Needed: one half of the outer surface of a small rotor blade, with a symmetrical NACA 0015 section, 62 mm chord and 240 mm span including a 1 mm cap at each end. It is carried by a nylon frame with a nose strip, a trailing strip and ribs up to 46 mm apart, set 0.45 mm under the outside, and meets its opposite half at the trailing edge; measured from the blade's inner end, 2.5 mm thick arms, 4.8 mm wide at the blade, reach a pivot 30 mm behind the nose at 57 and 183 mm, with eyes 9.2 mm across, and a control rod's 5.8 mm ball link, its ball 4 mm wide, sits 11 mm behind the pivot at 48.5 mm. The finished blade is slipped over the arms and the link. The blade rocks 35° each way about the arms and circles at 160 mm radius and 1,470 rpm, where everything weighs 390 times as much, and 80 of these halves are made a year.

At 390 g every gram of skin pulls with almost 4 N, so I use 0.4 mm aircraft plywood. It is laser-cut flat, steamed to the curve and painted, and bonded to the frame.

The skin starts about 1 mm behind the nose. The nose itself has a 2 mm radius, too tight for this ply, and is left to the frame's strip; the tightest bend in the skin is 13 mm. It is 238 mm long, which leaves room for the caps.

The arms' slots are 4 mm wide, which leaves 0.75 mm on each side. At 35° an arm's edge reaches 6 mm from the pivot line at the surface, and a 17 mm slot with round ends is straight for 6.5 mm each way. The blade is 8.8 mm thick at the pivot, less than the eyes, so this half needs its slots on whichever side it is used. The rod's slot is 14 mm long and 4.4 mm wide, for 0.2 mm on each side of the ball. At 4 mm, like the arms' slots, it would be just as wide as the ball, which leaves no play when the blade is slipped over the link, and paint on the edges would make it jam.

The model, in build123d:

```python
"""Blade skin. The pivot line is the Z axis, and z = 0 is the skin's inner end, 1 mm outward of the blade's inner end."""

from math import cos, radians, sin
from build123d import *

BLADE_X, SPAN, PIVOT_CHORD = 159, 240, 30
FOIL_ARCS = ((2, 58), (13, 22), (70, 12), (270, 6.8))
FOIL_FLAT = 0.5
SKIN_T = 0.4
SEAM = 0.06
SLOT_W, ARM_SLOT, ROD_SLOT = 4, 17, 14
ROD_SLOT_W = 4.4  # lets the link's 4 mm ball through
PIN_LEVER = 11  # from the pivot back to the pitch rod's pin
CAP_T = 1
SPIDER_X = (216, 342)
ROD_X = 207.5


def polar(radius, angle):
    return (radius * cos(radians(angle)), radius * sin(radians(angle)))


def foil_edges(inset, tail):
    """The upper side of the aerofoil, inset from the outside, from the nose to where it is tail high. The pivot is the origin."""
    point, heading, edges = Vector(inset - PIVOT_CHORD, 0), 90, []
    for k, (radius, angle) in enumerate(FOIL_ARCS):
        centre = point + Vector(polar(radius - inset, heading - 90))
        middle, end = (centre + Vector(polar(radius - inset, heading + 90 - a)) for a in (angle / 2, angle))
        heading -= angle
        run = FOIL_FLAT if k < len(FOIL_ARCS) - 1 else (tail - end.Y) / sin(radians(heading))
        edges += [Edge.make_three_point_arc(point, middle, end), Edge.make_line(end, end + Vector(polar(run, heading)))]
        point = edges[-1] @ 1
    return edges


SKIN_L = SPAN - 2 * CAP_T
SLOTS = [(0, x - BLADE_X, ARM_SLOT, SLOT_W) for x in SPIDER_X] + [(PIN_LEVER, ROD_X - BLADE_X, ROD_SLOT, ROD_SLOT_W)]  # chordwise, spanwise, length, width
side = 1

outer, inner = foil_edges(0, SKIN_T + SEAM / 2)[1:], foil_edges(SKIN_T, SEAM / 2)[1:]
ends = [Edge.make_line(outer[0] @ 0, inner[0] @ 0), Edge.make_line(outer[-1] @ 1, inner[-1] @ 1)]
with BuildPart() as skin:
    with BuildSketch():
        add(Face(Wire([*outer, *inner, *ends])))
    extrude(amount=SKIN_L, dir=(0, 0, 1))
    with BuildSketch(Plane.XZ):
        for x, z, length, width in SLOTS:
            with Locations((x, z - CAP_T)):
                SlotOverall(length, width)
    extrude(amount=PIVOT_CHORD, both=True, mode=Mode.SUBTRACT)
    if side < 0:
        mirror(about=Plane.XZ, mode=Mode.REPLACE)

result = skin.part
```
